Lowest floor of a 33 kg serving robot, used indoors; 20 a year. Datum: body axis at the deck's underside, 16 mm above the floor. x is left, y rearward, angles run from x toward y.
- Drive wheels, 120 × 24: centres (±110, 99), 44 up.
- Castors swivel at (±60, −140) and sweep a 47 radius.
- Wheel units: M4 screws from below at (±56, 69) and (±56, 129).
- Pillars: M5 screws at (±128, −100) and (0, −168).
- Skirting ring, inside radius 201.5: M4 at 40, 140, 220 and 320°, 19 up.
- Eight 24 mm skids, M4, radius 188, at 20, 65, 90, 115, 160, 213, 270 and 327°. One may catch the leaning robot.
- Card reader (−100, −25), M3, 58 apart along x; its coil reads downward.
- Track sensor (0, −72), M3, 150 apart along x.
- Brake resistors (100, −15) and (140, −15), M3, 80 apart along y, 15 W each; they need a heat sink.

One plate has to hold the floor equipment, fasten the skirting and carry away heat. I cut it from 4 mm 5052 aluminium, which bends at a 4 mm radius, takes M4 threads directly and spreads the resistors' heat.

Four 14 mm tabs bend up to meet the skirting with 0.15 mm of play. Round lobes carry the skids out to the 188 mm radius.

The castor wells are 102 mm wide, 4 mm clear of the sweep, and run out through the rim. They leave an 18 mm neck at the front, so the pillar just ahead of it ties the front skid's tongue to the deck above. The wheel slots are 32 mm wide, 4 mm clear on each side, and open to the rear.

A closed ring of aluminium round the reader's coil would carry eddy currents and weaken its field. The reader therefore looks through a 42 × 30 window, and a 4 mm slit joins that window to the castor well.

The part in build123d (millimetres):

```python
"""Bottom deck."""

import math
from build123d import *

CLEAR = {3: 3.4, 4: 4.5, 5: 5.5, 6: 6.6, 8: 9}
THICK = 4
SKIN_T = 1.5
BOTTOM_Z = 16
PLINTH_R = 203
PLINTH_SCREW_Z = 35
TAB_ANGLES, TAB_W = (40, 140, 220, 320), 14
TRACK = 220
WHEEL_W = 24
AXLE_Y, CASTOR_X, CASTOR_Y = 99, 60, -140
CASTOR_WELL = 102
SKID_R = 188
SKID_ANGLES = (20, 65, 90, 115, 160, 213, 270, 327)
SKID_D = 24
BASE_PILLARS = [(128, -100), (-128, -100), (0, -168)]
CARRIER_X = TRACK / 2 - 39
CARRIER_SCREW_IN = 15
CARRIER_SCREW_Y = 30
TRACK_SENSOR_AT, TRACK_SENSOR_PITCH = (0, -72), 150
READER_AT, READER_PITCH = (-100, -25), 58
RESISTOR_PITCH = 80
RESISTORS_AT = ((140, -15), (100, -15))
CUT, KEEP = Mode.SUBTRACT, Mode.INTERSECT
Z = Vector(0, 0, 1)


def rod(start, way, d, length):
    return Solid.make_cylinder(d / 2, length, Plane(start, z_dir=way))


def polar(r, angle):
    return Vector(r * math.cos(math.radians(angle)), r * math.sin(math.radians(angle)), 0)


def four(x, y, about=0):
    return [(i * x, about + k * y) for i in (1, -1) for k in (1, -1)]


def discs(d, points):
    return [Pos(*p) * Face(Wire.make_circle(d / 2)) for p in points]


def flange(root, out, way, width, t, height):
    """A right-angle bend and its leg. It starts at root on the sheet's outer face, runs on along out and turns toward way, up to height."""
    plane = Plane(root, out, Vector(out).cross(Vector(way)))
    with BuildPart(mode=Mode.PRIVATE) as leg:
        with BuildSketch(plane):
            with Locations((0, 2 * t)):
                Circle(2 * t)
                Circle(t, mode=CUT)
                Rectangle(2 * t, 2 * t, align=(Align.MIN, Align.MAX), mode=KEEP)
            with Locations((t, 2 * t)):
                Rectangle(t, height - 2 * t, align=(Align.MIN, Align.MIN))
        extrude(amount=width / 2, both=True)
    return leg.part


CARRIER_SCREWS = four(CARRIER_X - CARRIER_SCREW_IN, CARRIER_SCREW_Y, AXLE_Y)
CASTORS = [(s * CASTOR_X, CASTOR_Y) for s in (1, -1)]
SKIDS = [tuple(polar(SKID_R, a))[:2] for a in SKID_ANGLES]

rim = PLINTH_R - SKIN_T - 0.15 - 2 * THICK
with BuildPart() as deck:
    with BuildSketch():
        Circle(rim - 2)
        for a in TAB_ANGLES:
            Rectangle(rim, TAB_W, rotation=a, align=(Align.MIN, Align.CENTER))
        add(discs(SKID_D, SKIDS))
        add(discs(4, SKIDS), mode=CUT)
        for x, y in CASTORS:
            SlotCenterPoint((1.5 * x, 1.5 * y), (x, y), CASTOR_WELL, mode=CUT)
        with Locations((TRACK / 2, AXLE_Y + 50), (-TRACK / 2, AXLE_Y + 50)):
            RectangleRounded(WHEEL_W + 8, 200, 6, mode=CUT)
        with Locations(READER_AT):
            RectangleRounded(42, 30, 5, mode=CUT)
            SlotCenterPoint((2, -50), (2, -10), 4, mode=CUT)  # breaks the eddy current round the reader's coil
        add(discs(3, [(x, y + s * RESISTOR_PITCH / 2) for x, y in RESISTORS_AT for s in (1, -1)]), mode=CUT)
        add(discs(CLEAR[5], BASE_PILLARS) + discs(CLEAR[4], CARRIER_SCREWS), mode=CUT)
        add(discs(3, [(x + s * pitch / 2, y) for (x, y), pitch in ((TRACK_SENSOR_AT, TRACK_SENSOR_PITCH), (READER_AT, READER_PITCH)) for s in (1, -1)]), mode=CUT)
    extrude(amount=THICK)
    for a in TAB_ANGLES:
        add(flange(polar(rim, a), polar(1, a), Z, TAB_W, THICK, PLINTH_SCREW_Z - BOTTOM_Z + 8))
        add(rod(polar(rim, a) + Z * (PLINTH_SCREW_Z - BOTTOM_Z), polar(1, a), 4, 10), mode=CUT)

result = deck.part
```
